Low across the back of our hobbing machine's enclosure runs a sill between the corner posts, 2,206 mm apart and 60 mm deep. I need it designed, for 60 machines a year. Lengths are from the left post, seen from the front; heights from the floor.

Two posts stand on it, at 603 to 703 and 1,563 to 1,663 mm. With the service bays and rear door that hang on them, allow 75 kg at each.

On its rear face it holds a fixed sheet, the skirt, by M5 screws at a height of 450 mm, 48, 788, 1,488 and 2,003 mm along. Two hinges of a service flap are screwed on through that sheet: M5 at 483.6 mm high, 258, 298, 1,793 and 1,833 mm along. The flap's opening starts at 502 mm and must stay free.

A bundle of hoses runs along the sill's inner face and a bundle of motor cables under it. Both must be tied at 738 and 1,288 mm.

The sill is a beam under two posts and also a strip to screw into. I use 60 x 60 x 5 mm hollow section in S235, sawn to 2,206 mm.

Its top is at 495 mm, below the flap's opening. From there a 60 mm face reaches down past both screw lines, at 483.6 and 450 mm; a 40 mm face would end at 455 and miss the skirt's screws. The eight M5 holes are tapped in the 5 mm wall, which gives them six turns.

For the cable ties there are pairs of 9 mm holes, 20 mm apart, in the inner wall and the underside at both places. A tie goes in by one hole and out by the other, so no clips are needed.

The tie holes make the weakest section, close to the left-hand post. If the sill carries both posts alone, the moment there is 716 x 738 - 736 x 85 = 466,000 N mm. Over 12,800 mm³ that is 36 MPa.

The part in FreeCAD (millimetres):

```python
"""Rear sill.

Seen from the front, x runs to the right, y to the rear and z up from the floor.
The left post's face, where the brief's lengths start, is at x = -1488.
"""

import FreeCAD as App
import Part
from FreeCAD import Vector

REAR = Vector(0, 1, 0)
UP = Vector(0, 0, 1)
X0 = -1530
X1 = 760
Y1 = 980
SHEET = 2  # the enclosure's sheets, such as the skirt


def span(half, middle=0):
    return middle - half, middle + half


def inset(pair, by):
    return pair[0] + by, pair[1] - by


def mid(pair):
    return (pair[0] + pair[1]) / 2


def block(xs, ys, zs, r):
    """A box between two values on each axis, its edges along x rounded by r."""
    box = Part.makeBox(xs[1] - xs[0], ys[1] - ys[0], zs[1] - zs[0], Vector(xs[0], ys[0], zs[0]))
    return box.makeFillet(r, [e for e in box.Edges if e.BoundBox.XLength > 1])


def tube(xs, ys, zs, wall):
    """A length of rectangular hollow section, along x."""
    return block(xs, ys, zs, 2 * wall).cut(block(xs, inset(ys, wall), inset(zs, wall), wall))


PITCH = {4: 0.7, 5: 0.8, 6: 1, 8: 1.25, 10: 1.5, 12: 1.75, 16: 2}


def tapped_holes(seats, grip=SHEET, d=5):
    """Holes for button heads into tapped tube or sheet, from seats under the heads."""
    length = next(n for n in (10, 16, 20, 30) if n >= grip + 1.2 * d)
    depth = length - grip + 3 * PITCH[d]  # in the tapped piece
    return [Part.makeCylinder(d / 2, depth, seat - REAR * grip, -REAR) for seat in seats]


LEAF = 3

FRAME_X = inset((X0, X1), SHEET)
TUBE = 60
TUBE_NARROW = 40
TUBE_WALL = 5
REAR_POSTS = (Y1 - SHEET - TUBE, Y1 - SHEET)
BETWEEN_X = inset(FRAME_X, TUBE_NARROW)
REAR_SILL = (435, 495)
SILL_TIES = (-750, -200)
SKIRT_SEATS = [Vector(x, Y1, mid(REAR_SILL) - 15) for x in (-1440, -700, 0, 515)]

FLAP_HINGE = (56, 66)
FLAP_Z = 502
FLAP_SEATS = [
    Vector(x + side, Y1 + LEAF, FLAP_Z - 1 - 0.62 * FLAP_HINGE[0] / 2)
    for x in (-1210, 325)
    for side in span(0.6 * FLAP_HINGE[1] / 2)
]

holes = tapped_holes(SKIRT_SEATS) + tapped_holes(FLAP_SEATS, LEAF)
for x in SILL_TIES:
    for side in span(10):
        holes.append(Part.makeCylinder(9 / 2, TUBE_WALL, Vector(x, REAR_POSTS[0], mid(REAR_SILL) + side), REAR))
        holes.append(Part.makeCylinder(9 / 2, TUBE_WALL, Vector(x, mid(REAR_POSTS) + side, REAR_SILL[0]), UP))

sill = tube(BETWEEN_X, REAR_POSTS, REAR_SILL, TUBE_WALL).cut(holes)

result = sill
Part.show(result)
```
